- Holds two work lamps on the front of a lifting carrier.
- Datum: the front face of the carrier's 6 mm steel plate at lamp height, on the middle plane. The plate leans 15° forward.
- Side cheeks stand 109 mm to each side of the middle.
- Each lamp is 66 wide, 36 deep plus a 22 mm lens, 68 high, and weighs 0.24 kg. It stands on a 24 mm foot with an M8 thread in its underside.
- A cable enters the right lamp's back and needs about 40 mm. A second one, 6 mm thick, joins the two lamps through their facing sides.
- The carrier shakes on rough ground; allow 10 g. Rain and flying soil.
- 150 a year.

A flat plate is enough, because the lamps bring their own feet and threads. It is 4 mm S235, laser cut and welded by its rear edge to the carrier.

The lamps' holes are 58 mm to each side of the middle and 75 mm ahead of the plate. That leaves 18 mm between a lamp and its cheek, 50 mm between the lamps for the cable that joins them, and more than 40 mm behind for the other. The holes are 9 mm, for M8 bolts from below, so a lamp can be aimed before it is tightened.

The shelf is 206 wide, 6 mm short of each cheek, and about 99 deep. Its front corners are rounded to 20 mm. At 10 g both lamps pull with 47 N at 75 mm, and the shelf's own 0.63 kg with 62 N at 49 mm: together 6.5 N m, or about 12 MPa. Strength doesn't set the thickness; 4 mm is there for welding to a 6 mm plate and for knocks.

The model, in build123d:

```python
"""Lamp shelf.

x is counted from the machine's origin, and the front is towards -x: the front face of the carrier's plate, at lamp height, lies at x = -559.3.
y = 0 is the middle plane, and z = 0 the shelf's top, on which the lamps stand.
"""

import math
from build123d import *

SIDES = (-1, 1)  # left, right
CLEAR = {3: 3.4, 6: 6.6, 8: 9, 10: 11, 12: 13.5, 16: 17.5, 20: 22}  # clearance holes
CHEEK_T = 10
CARRIER_Y = 119
CARRIER_FRONT = [(-568, 1755), (-488, 1450), (-290, 1333)]
LAMP_Z, LAMP_X, LAMP_Y, LAMP_SHELF_T = 1722, -634, 58, 4


def polar(centre, radius, angle):
    return (centre[0] + radius * math.cos(math.radians(angle)), centre[1] + radius * math.sin(math.radians(angle)))


def heading(a, b):
    return math.degrees(math.atan2(b[1] - a[1], b[0] - a[0]))


def toward(a, b, length):
    return polar(a, length, heading(a, b))


def contour(corners):
    """A closed outline of straight edges, with each corner rounded to its radius."""
    ends = []
    for before, corner, after in zip([corners[-1], *corners], corners, [*corners[1:], corners[0]]):
        radius, turn = corner[2] if len(corner) > 2 else 0, turn_at([before, corner, after], 1)
        setback = radius * math.tan(math.radians(abs(turn) / 2))
        ends.append((toward(corner, before, setback), toward(corner, after, setback), math.copysign(radius, -turn)))
    with BuildSketch() as face:
        with BuildLine():
            for (start, end, radius), (following, *_) in zip(ends, ends[1:] + ends[:1]):
                if radius:
                    RadiusArc(start, end, radius)
                Line(end, following)
        make_face()
    return face.sketch


def blank(outline, holes=(), windows=(), plane=Plane.XZ):
    """The sketch of a plate: its outline, less round holes (centre, diameter) and windows."""
    with BuildSketch(plane) as sketch:
        add(contour(outline))
        for window in windows:
            add(contour(window), mode=Mode.SUBTRACT)
        for centre, d in holes:
            with Locations(centre):
                Circle(d / 2, mode=Mode.SUBTRACT)
    return sketch.sketch


def turn_at(path, k):
    return (heading(path[k], path[k + 1]) - heading(path[k - 1], path[k]) + 180) % 360 - 180 if 0 < k < len(path) - 1 else 0


(x0, z0), (x1, z1) = CARRIER_FRONT[:2]
root, y = x0 + (x1 - x0) * (LAMP_Z - z0) / (z1 - z0), CARRIER_Y - CHEEK_T - 6
with BuildPart() as shelf:
    extrude(blank([(root, -y), (root, y), (LAMP_X - 24, y, 20), (LAMP_X - 24, -y, 20)], [((LAMP_X, s * LAMP_Y), CLEAR[8]) for s in SIDES], plane=Plane.XY), amount=LAMP_SHELF_T, dir=(0, 0, -1))

result = shelf.part
```
